Grease must stay in, and water out of, a car's lower ball joint for life. Design the flexible cover. Heights are from the ball's centre, up the stud.

Lower end: the steel housing has a groove 34.8 mm across, from 1 to 7 high. Upper end: the stud is 18 mm across from 19.2 to 24, with a 22 mm collar below and the wheel carrier's face above. The stud turns 40° each way inside the cover and tilts up to 27°.

Two wire rings clamp the ends: 1.3 mm wire below, 1 mm above, each two turns high. Up to 3 high, bolt heads stand 21.9 mm from the axis. The brake disc is near, and stones and salt reach the part. 200,000 a year.

Chloroprene rubber stands weather, grease and moderate heat, and it stretches enough to be stripped off a one-piece core. The cover is moulded between two side plates that part, then blown off the core.

It is a single bulge 46 mm across with a wall of about 1.2 mm, which folds on one side and opens on the other as the stud tilts. The thick ends don't flex. Their bores are 33 and 17 mm, about a twentieth under the groove and the stud, so they seal even before the rings press.

Each end has a waist outside for its ring, with a shoulder on both sides to keep the wire in place. The lower edge is 42 mm across as moulded, but stretching over the groove widens it to about 43.5 mm, only 0.1 to 0.2 mm clear of the nearest bolt head. With moulding tolerance it may touch, which does no harm: both sit still on the housing, so nothing rubs. The neck fills the 4.8 mm between collar and carrier, so it can slide round the stud but not along it.

The model, in FreeCAD:

```python
"""Boot."""

import math

import FreeCAD as App
import Part
from FreeCAD import Vector

STUD_R = 9
TAPER_FROM = 24
BOOT_STOP = (11, 19.2)
BOOT_GROOVE = (17.4, 1, 7)
BOOT_BORES = (BOOT_GROOVE[0] - 0.9, STUD_R - 0.5)  # stretched by a twentieth over the groove and the stud
BOOT_WAISTS = (BOOT_BORES[0] + 3.2, BOOT_BORES[1] + 2.6)


def outline(corners):
    """A face with rounded corners."""
    points = [Vector(c[0], 0, c[1]) for c in corners]
    bends = []
    for i, c in enumerate(corners):
        p = points[i]
        if len(c) > 2:
            u = (points[i - 1] - p).normalize()
            v = (points[(i + 1) % len(points)] - p).normalize()
            half = u.getAngle(v) / 2
            reach = c[2] / math.tan(half)
            middle = p + (u + v).normalize() * (c[2] / math.sin(half) - c[2])
            bends.append([p + u * reach, middle, p + v * reach])
        else:
            bends.append([p])
    edges = []
    for i, bend in enumerate(bends):
        edges.append(Part.LineSegment(bends[i - 1][-1], bend[0]).toShape())
        if len(bend) > 1:
            edges.append(Part.Arc(*bend).toShape())
    return Part.Face(Part.Wire(edges))


BOOT_OUTSIDE = [(21, BOOT_GROOVE[1]), (21, 1.8), (BOOT_WAISTS[0], 2), (BOOT_WAISTS[0], 5.9), (23, 7.2, 2), (23, 17.5, 4), (14, 20.2),
                (BOOT_WAISTS[1], 20.2), (BOOT_WAISTS[1], 23.2), (12.6, 23.3), (12.6, TAPER_FROM)]
BOOT_INSIDE = [(BOOT_BORES[1], TAPER_FROM), (BOOT_BORES[1], 20), (10, BOOT_STOP[1]), (13.6, BOOT_STOP[1]), (21.8, 16.6, 2.8), (21.8, 8, 1),
               (19.6, BOOT_GROOVE[2]), (BOOT_BORES[0], BOOT_GROOVE[2]), (BOOT_BORES[0], BOOT_GROOVE[1])]
corners = BOOT_OUTSIDE + BOOT_INSIDE

result = outline(corners).revolve(Vector(0, 0, 0), Vector(0, 0, 1), 360)
Part.show(result)
```
